Under the tail of a drone we need one piece that steadies it in yaw, serves as its rear leg and holds the pilot's camera. x is forward from the tail, z above ground.

- Top: the belly is at about z 264. Four M4 screws go up into inserts at x 150 and 205, 21 mm each side of centre. The camera's lead enters at x 180 on the centre line.
- Bottom: a skid rod, 10 mm thick and 84 mm long, touches the ground at x 33 and leans 39° forward.
- Camera: a 19 mm cube, looking forward and 10° down, behind a bezel 22 mm wide, 31 mm high and 13 mm deep. The bezel's face is at x 216, z 144. Four 2.2 mm tapping screws hold it, two from each side, 8 mm behind its face and 12.5 mm above and below its middle.

A hard landing puts 328 N upward and 82 N sideways on the skid. Rotor tips pass 91 mm from the centre line on both sides. No printed piece may exceed 500 mm. 30 a year.

The side load matters most: 82 N at 264 mm gives about 22 N m at the belly. A solid fin would be heavy at the far end of the aircraft, so I print a hollow one in PA12.

The section is an aerofoil that grows from 15 mm thick at the foot to 26 mm at the top, as the moment does. The walls are 1.4 mm. At z 80 the side load gives 82 × 80 = 6,560 N mm, or about 5 MPa, low for this nylon. Thin walls would sooner buckle, so three 2 mm webs tie them together. Slots of 14 × 6 mm in the webs let the powder out.

The foot is solid round the skid's socket, and the rod seats on its bottom. At the top a flange, 73 × 58 mm, spreads the load round the screws. The camera sits in a box on the leading edge, with a 9 mm way for its lead into the hollow.

The model, in CadQuery:

```python
"""Fin."""

import math
import cadquery as cq

WING_ROWS = [
    (0, 1383, 374, -2, 279, 255, 255, 375, 160, 165, 225, 270, 190),
    (100, 1332, 371, -1, 280, 230, 255, 365, 95, 145, 205, 245, 140),
    (200, 1210, 366, 8, 281, 185, 245, 310, 25, 120, 180, 195, 85),
    (300, 1058, 357, 60, 283, 140, 215, 210, 25, 105, 155, 145, 55),
    (402, 900, 344, 143, 289, 112, 195, 135, 65, 98, 125, 100, 50),
    (500, 790, 334, 162, 293, 100, 148, 110, 65, 86, 92, 72, 46),
    (600, 721, 329, 160, 295, 92, 120, 92, 60, 76, 72, 56, 42),
    (700, 660, 326, 147, 296, 84, 104, 80, 55, 68, 62, 50, 40),
    (800, 599, 323, 123, 297, 76, 93, 72, 50, 62, 56, 46, 38),
    (1057, 444, 314, 46, 302, 60, 72, 57, 42, 50, 48, 42, 38),
    (1320, 286, 303, -34, 311, 46, 54, 44, 33, 42, 46, 42, 40),
    (1580, 129, 292, -113, 320, 32, 32, 28, 22, 36, 46, 46, 44),
]
WALL = 1.0
SEAM = 0.2
EDGE_HALF = WALL + 0.1
CHORD_STEPS = 20
SKY = 600  # above everything
M4_CLEAR = 4.5
WASHERS = {3: (7, 0.5), 4: (9, 0.8)}  # ISO 7089: outside, thickness
FIT = 0.1
RIB_NOSE = 12
BOSS_D = 11
BOSS_H = 11
SEAT_DROP = 5
WIRE_HOLES = {"fin": 16}  # through the lower skin, for the leads; the fin's own hole is 1 mm smaller
WASHER_WAY = WASHERS[4][0] + 0.6
ROOTS = {
    "fin": (0, (150, 205), 21, (180, 0)),
}
FIN_TE_X = -2
FIN_ROWS = [(31, 67, 15), (80, 111, 17), (134, 159, 20), (173, 197, 22), (216, 246, 24), (241, 296, 25), (262, 345, 26), (284, 365, 26)]  # z, leading edge x, thickness
FIN_WALL, FLANGE_T = 1.4, {"fin": 8}
FIN_WEBS, FIN_WEB_T = [(30, 12), (52, 21), (ROOTS["fin"][1][1], 0)], 2  # x at the ground, rake; they stiffen the walls from the skid to the root screws
FIN_WEB_HOLE, FIN_WEB_HOLES = (14, 6), (90, 37, 5)  # let the powder out: length, width; first, pitch, count
POD_AT = (184, 150)
POD = (66, 30, 38)
POD_DIP = 10
FIN_CAMERA = 19
POD_BEZEL, POD_SCREW_AT, POD_SCREW_SINK = (13, 22, 31), (25, 12.5), (4.6, 1.8)
SKID_D, SKID_L, SKID_X, SKID_RAKE = 10, 84, 33, 39


def _row_bends():
    """Second derivatives of the fair curves that run through the rows, level at the centre line."""
    ys = [row[0] for row in WING_ROWS]
    columns = []
    for values in list(zip(*WING_ROWS))[1:]:
        bends = [0.0] * len(ys)
        for _ in range(40):
            bends[0] = 3 * (values[1] - values[0]) / ys[1] ** 2 - bends[1] / 2
            for k in range(1, len(ys) - 1):
                a, b = ys[k] - ys[k - 1], ys[k + 1] - ys[k]
                kink = (values[k + 1] - values[k]) / b - (values[k] - values[k - 1]) / a
                bends[k] = (6 * kink - a * bends[k - 1] - b * bends[k + 1]) / (2 * (a + b))
        columns.append((values, bends))
    return ys, columns


ROW_BENDS = _row_bends()


def interval(starts, at):
    """The index of the interval that holds a value."""
    return min(sum(start <= at for start in starts), len(starts) - 1) - 1


def station(y):
    """The wing's row at any y."""
    ys, columns = ROW_BENDS
    k = interval(ys, abs(y))
    h = ys[k + 1] - ys[k]
    t = (abs(y) - ys[k]) / h
    return [(1 - t) * v[k] + t * v[k + 1] - t * (1 - t) * h * h / 6 * ((2 - t) * m[k] + (1 + t) * m[k + 1]) for v, m in columns]


def _outer(u, y, side):
    le_x, le_z, te_x, te_z, *full = station(y)
    s = u * u
    weight = sum(w * math.comb(3, k) * s**k * (1 - s) ** (3 - k) for k, w in enumerate(full[:4] if side > 0 else full[4:]))
    return cq.Vector(le_x + (te_x - le_x) * s, y, le_z + (te_z - le_z) * s + side * (u * (1 - s) * weight + EDGE_HALF * s))


def skin_point(u, y, side, depth=0.0):
    """A point of the upper (side 1) or lower (-1) skin, depth below its face; u runs from 0 at the leading edge to 1 at the trailing edge."""
    point = _outer(u, y, side)
    if not depth:
        return point
    normal = (_outer(u, y + 0.5, side) - _outer(u, y - 0.5, side)).cross(_outer(u + 0.001, y, side) - _outer(u - 0.001, y, side)).normalized() * side
    return point - cq.Vector(normal.x, 0, normal.z) * (depth / (1 - normal.y**2))


def skin_u(x, y, side=1, depth=0.0):
    le_x, _, te_x = station(y)[:3]
    aim = x
    for _ in range(8 if depth else 1):
        u = math.sqrt(max((le_x - aim) / (le_x - te_x), 0))
        aim += x - skin_point(u, y, side, depth).x
    return u


def skin_z(x, y, side=1, depth=0.0):
    return skin_point(skin_u(x, y, side, depth), y, side, depth).z


def skin_edge(y, side, depth, u0=0.0, u1=1.0):
    points = [skin_point(u0 + (u1 - u0) * k / CHORD_STEPS, y, side, depth) for k in range(CHORD_STEPS + 1)]
    return cq.Edge.makeSpline(points, parameters=list(range(CHORD_STEPS + 1)))


def spaced(a, b, steps):
    return [a + (b - a) * k / steps for k in range(steps + 1)]


def between(a, b):
    """The outline that two curves enclose."""
    edges = [a, cq.Edge.makeLine(a.endPoint(), b.endPoint()), b]
    if (a.startPoint() - b.startPoint()).Length > 1e-5:
        edges.append(cq.Edge.makeLine(b.startPoint(), a.startPoint()))
    return cq.Wire.assembleEdges(edges)


def patch_edge(y, side, depth, x0, x1):
    le_x, _, te_x = station(y)[:3]
    return skin_edge(y, side, depth, skin_u(min(x1, le_x - RIB_NOSE), y, side, depth), skin_u(max(x0, te_x), y, side, depth))


def patch(side, outer, inner, x0, x1, y0, y1):
    """A layer that follows the skin between two depths."""
    return cq.Solid.makeLoft([between(patch_edge(y, side, outer, x0, x1), patch_edge(y, side, inner, x0, x1)) for y in spaced(y0, y1, max(4, round((y1 - y0) / 22)))])


def wing_solid(depth, y0, y1, u1=1.0):
    """All that lies deeper than depth under the skin."""
    return cq.Solid.makeLoft([between(skin_edge(y, 1, depth, 0, u1), skin_edge(y, -1, depth, 0, u1)) for y in spaced(y0, y1, 8)])


def largest(part):
    return max(part.solids().vals(), key=lambda solid: solid.Volume())


def post(x, y, z0, z1, d):
    return cq.Solid.makeCylinder(d / 2, z1 - z0, cq.Vector(x, y, z0))


def even(rows, steps):
    """Rows at even steps of their first size, on curves that never overshoot."""
    rates = [[(v - u) / (b[0] - a[0]) for u, v in zip(a, b)] for a, b in zip(rows, rows[1:])]
    slopes = [rates[0], *([2 * p * q / (p + q) if p * q > 0 else 0 for p, q in zip(a, b)] for a, b in zip(rates, rates[1:])), rates[-1]]
    out = []
    for at in spaced(rows[0][0], rows[-1][0], steps):
        k = interval([r[0] for r in rows], at)
        h = rows[k + 1][0] - rows[k][0]
        t = (at - rows[k][0]) / h
        out.append([(1 + 2 * t) * (1 - t) ** 2 * a + t * (1 - t) ** 2 * h * p + t * t * (3 - 2 * t) * b + t * t * (t - 1) * h * q for a, b, p, q in zip(rows[k], rows[k + 1], slopes[k], slopes[k + 1])])
    return out


def foil(chord, thick, camber=0.0, edge=0.9, lead=0.4):
    """An aerofoil in XY, its nose at x = lead * chord, with a blunt trailing edge."""
    points = []
    for u in spaced(-1, 1, 16):
        s = u * u
        points.append(cq.Vector(chord * (lead - s), 1.3 * (thick - edge / 3) * u * (1 - s) + edge / 2 * u * abs(u) + 4 * camber * chord * s * (1 - s), 0))
    return cq.Wire.assembleEdges([cq.Edge.makeSpline(points, parameters=list(range(17))), cq.Edge.makeLine(points[-1], points[0])])


def root_screws(kind):
    """Where the four screws of a bolted root pass the lower skin."""
    y, xs, half = ROOTS[kind][:3]
    return [(x, y + dy, skin_z(x, y + dy, -1)) for x in xs for dy in (-half, half)]


def root_posts(kind, z0, z1, d):
    return cq.Compound.makeCompound([post(x, y, z + z0, z + z1, d) for x, y, z in root_screws(kind)])


SKID_PLACE = cq.Location((SKID_X, 0, SKID_D / 2), (0, SKID_RAKE, 0))
POD_PLACE = cq.Location((POD_AT[0], 0, POD_AT[1]), (0, POD_DIP, 0))
POD_SCREWS = [POD_PLACE * cq.Location((POD_SCREW_AT[0], s * (POD[1] / 2 - POD_SCREW_SINK[1]), up * POD_SCREW_AT[1]), (-90 * s, 0, 0)) for s in (1, -1) for up in (1, -1)]


def bolted(kind, outside, room, roof):
    """Fits the fin to the lower skin: a closed root, four screw bosses, and ways for the driver and the wires."""
    y, _, _, wire = ROOTS[kind]
    z = skin_z(*wire, -1)
    part = (
        outside.cut(largest(room.cut(wing_solid(-roof, y - 44, y + 44))))
        .union(root_posts(kind, -SEAT_DROP, SEAT_DROP, BOSS_D))
        .cut(wing_solid(-SEAM, y - 48, y + 48))
        .cut(root_posts(kind, -110, -SEAT_DROP, WASHER_WAY))
        .cut(root_posts(kind, -SEAT_DROP - 1, BOSS_H, M4_CLEAR))
        .cut(post(*wire, z - 14, z + 12, WIRE_HOLES[kind] - 1))
    )
    return largest(part)


def root_flange(kind):
    _, (x0, x1), half = ROOTS[kind][:3]
    outline = (
        cq.Workplane("XY", origin=((x0 + x1) / 2, 0, 0))
        .rect(x1 - x0 + 18, 2 * half + 16)
        .extrude(SKY)
        .edges("|Z")
        .fillet(8)
    )
    return cq.Workplane(obj=patch(-1, -FLANGE_T[kind], WALL, x0 - 20, x1 + 20, -half - 15, half + 15)).intersect(outline)


def section(z, x0, x1, thick, edge):
    return foil(x1 - x0, thick, edge=edge, lead=0).moved(cq.Location((x1, 0, z)))


rows = even(FIN_ROWS, 16)
room = cq.Solid.makeLoft([section(z, FIN_TE_X + 0.07 * x, x - 4 * FIN_WALL, thick - 2 * FIN_WALL, 0.8) for z, x, thick in rows[2:]])
skid_socket = post(0, 0, SKID_L / 2 - 4, SKID_L, SKID_D + 5).moved(SKID_PLACE)

first, pitch, count = FIN_WEB_HOLES
web = (
    cq.Workplane("YZ")
    .rect(2 * FIN_ROWS[-1][2], SKY, centered=(True, False))
    .pushPoints([(0, first + k * pitch) for k in range(count)])
    .slot2D(*FIN_WEB_HOLE, 90)
    .extrude(FIN_WEB_T / 2, both=True)
)
cells = cq.Workplane(obj=room).cut(skid_socket)
for x, rake in FIN_WEBS:
    cells = cells.cut(web.val().moved(cq.Location((x, 0, 0), (0, rake, 0))))

pod = cq.Workplane("XY").box(*POD).edges().fillet(4)
above = cq.Workplane("XY", origin=(0, 0, WING_ROWS[0][4])).box(2 * SKY, 2 * SKY, SKY, centered=(True, True, False))
outside = (
    cq.Workplane(obj=cq.Solid.makeLoft([section(z, FIN_TE_X, x, thick, 1.6) for z, x, thick in rows]))
    .cut(above)
    .union(pod.val().moved(POD_PLACE))
    .union(skid_socket)
    .union(root_flange("fin"))
)

skid = cq.Workplane("XY").circle(SKID_D / 2 + FIT).extrude(SKID_L - SKID_D / 2)
# the camera's pocket and its lead
camera = (
    cq.Workplane("YZ", origin=(POD[0] / 2, 0, 0))
    .rect(POD_BEZEL[1] + 2 * FIT, POD_BEZEL[2] + 2 * FIT)
    .extrude(-(POD_BEZEL[0] + FIT))
    .moveTo(0, 0)
    .rect(FIN_CAMERA + 2 * FIT, FIN_CAMERA + 2 * FIT)
    .extrude(-(FIN_CAMERA + 4))
    .moveTo(0, 0)
    .circle(4.5)
    .extrude(-POD[0])
)
screw = (
    cq.Workplane("XY")
    .circle(POD_SCREW_SINK[0] / 2)
    .extrude(POD_SCREW_SINK[1])
    .moveTo(0, 0)
    .circle(1.2)
    .extrude(3, both=True)
)
fin = (
    cq.Workplane(obj=bolted("fin", outside, cells, FLANGE_T["fin"] - 1))
    .cut(skid.val().moved(SKID_PLACE))
    .cut(camera.val().moved(POD_PLACE))
)
for place in POD_SCREWS:
    fin = fin.cut(screw.val().moved(place))

result = fin
```
